Joins a robot's forearm tube to its cast elbow. Datum: the casting's mouth face; z runs outward along the tube.

- Casting: bore 174 mm, 18.5 deep; behind it the casting is hollow, and at least as wide down to z = -55; face 188 mm in diameter. The wall round the bore is 7 mm thick and may be drilled radially; a rubber band, 192 mm outside, hides it afterwards.
- Tube: drawn aluminium, 108 x 4 mm, whose end may be turned to 107. It must sit concentric and not twist.
- Inside, cables need a 95 mm passage. They bend behind the mouth, so nothing may reach deeper than z = -55.
- Outside, the part shows. It meets the band flush and may reach z = 40.
- Worst load: 841 N m of bending, with 75 N m of twist.
- Indoors, wiped clean. 150 a year.

Bending asks for a long grip on the tube, and the mouth is only 18.5 mm deep. So the socket reaches both ways: a collar out to z = 26 and a sleeve in to z = -48. The tube then sits 71 mm deep, and 841 N m presses on it with 6M / (d L²) ≈ 9 MPa.

It is turned from heavy 6061 tube. The seat is 107.1 mm, which leaves 0.05 mm all round for adhesive. A 3 mm lip with a 100 mm bore stops the tube and matches its inside. Two 8 mm cross holes take pins that back up the bond.

The spigot is 173.85 mm, an easy fit in the casting. Ten M6 threads and four 8 mm pin holes lie in a ring 10 mm behind the face. The pin holes are unevenly spaced, so the socket fits one way only. Outside, it steps from 192 to 150 mm, with a 4 mm radius on the collar's edge.

The model, in FreeCAD:

```python
"""Forearm socket."""

import math
import FreeCAD as App
import Part
from FreeCAD import Vector

branch_d, band_t, band_w = 192, 2, 18
spigot_d, cup_d = 174, 150
ring_n, ring_row = 10, 10
ring_screw_d, ring_screw_pitch = 6, 1
ring_pin, ring_pins = (8, 16), (0, 3, 5, 7)
band_d = branch_d - 2 * band_t
FORE_TUBE, TUBE_WALL, TUBE_SKIM, TUBE_PIN, TUBE_PIN_IN = 108, 4, 1, (8, 12), 15  # wall, turned ends and pins
rim, collar_d, top, sleeve, pins = 12, 150, 26, 48, 2  # rim and collar outside the branch
SLEEVE_WALL, SLEEVE_LIP = 8, 3
COLLAR_R = 4  # the rounded edge of each socket's collar
BOND = 0.1
SPIGOT_PLAY = 0.15
RING_SINK = 0.5
OVER = 0.2
tube_seat = SLEEVE_LIP - sleeve


def polar(r, angle, z=0):
    return Vector(r * math.cos(math.radians(angle)), r * math.sin(math.radians(angle)), z)


def around(r, count, z, first=None):
    """Places round a cylinder, looking outward."""
    angles = [(180 / count if first is None else first) + 360 * k / count for k in range(count)]
    return [App.Placement(polar(r, a, z), App.Rotation(Vector(0, 0, 1), polar(1, a))) for a in angles]


def broken(outline, edge, keep):
    """An anticlockwise (radius, z) outline with its square outside corners chamfered, but for one that is kept."""
    points, out = [Vector(r, z, 0) for r, z in outline], []
    for a, b, c in zip(points[-1:] + points, points, points[1:] + points[:1]):
        u, v = (b - a).normalize(), (c - b).normalize()
        size = min(edge, 0.3 * (b - a).Length, 0.3 * (c - b).Length)
        if u.cross(v).z > 0.99 and (b.x, b.y) != keep:
            out += [b - u * size, b + v * size]
        else:
            out.append(b)
    return [(p.x, p.y) for p in out]


def steps(*rows):
    """The (radius, z) points of cylinders that follow each other: (diameter, from, to), ..."""
    return [(d / 2, z) for d, z0, z1 in rows for z in (z0, z1)]


def turned(outline):
    """The solid that a (radius, z) outline sweeps round the z axis."""
    points = [Vector(r, 0, z) for r, z in outline]
    face = Part.Face(Part.makePolygon(points + points[:1]))
    return face.revolve(Vector(0, 0, 0), Vector(0, 0, 1), 360)


def drills(spots, outline):
    """Each spot lies on the face and looks out of it."""
    tool = turned(outline)
    return [tool.transformed(spot.toMatrix()) for spot in spots]


# z = 0 is the shoulder that meets the branch.
end = 0.5 - band_w
outline = steps(
    (FORE_TUBE + 2 * SLEEVE_WALL, -sleeve, end),
    (spigot_d - SPIGOT_PLAY, end, 0),
    (branch_d, 0, rim),
    (collar_d, rim, top),
    (FORE_TUBE - TUBE_SKIM + BOND, top, tube_seat),
    (FORE_TUBE - 2 * TUBE_WALL, tube_seat, -sleeve),
)
piece = turned(broken(outline, 1, (collar_d / 2, top)))

collar_edge = [
    e for e in piece.Edges
    if isinstance(e.Curve, Part.Circle)
    and abs(e.Curve.Center.z - top) < 1e-4
    and abs(e.Curve.Radius - collar_d / 2) < 1e-4
]
piece = piece.makeFillet(COLLAR_R, collar_edge)

# Tapped holes for the ring screws
r = ring_screw_d / 2
core = ring_screw_d - ring_screw_pitch
depth = (spigot_d - cup_d) / 2
drilled = depth + 3 * ring_screw_pitch
tools = drills(
    around(spigot_d / 2, ring_n, -ring_row),
    [(0, OVER), (r, OVER), (r, -depth), (core / 2, -depth), (core / 2, -drilled), (0, -drilled - 0.3 * core)],
)

# Between the screws, in a pattern that fits one way only. The pins clock a seam and carry its shear, so that it cannot slip.
# A pin stands on the floor of its hole, and the band covers its head.
r = ring_pin[0] / 2
pin_in = ring_pin[1] + RING_SINK - (band_d - spigot_d) / 2
spots = around(spigot_d / 2, ring_n, -ring_row, 0)
tools += drills(
    [spots[k] for k in ring_pins],
    [(0, OVER), (r, OVER), (r, -pin_in), (0, -pin_in - 0.3 * ring_pin[0])],
)

# Tube pins, through the sleeve
r = TUBE_PIN[0] / 2
depth = SLEEVE_WALL + 1.5
tools += drills(
    around(FORE_TUBE / 2 + SLEEVE_WALL, pins, tube_seat + TUBE_PIN_IN, 0),
    [(0, OVER), (r, OVER), (r, -depth), (0, -depth)],
)

result = piece.cut(tools)
Part.show(result)
```
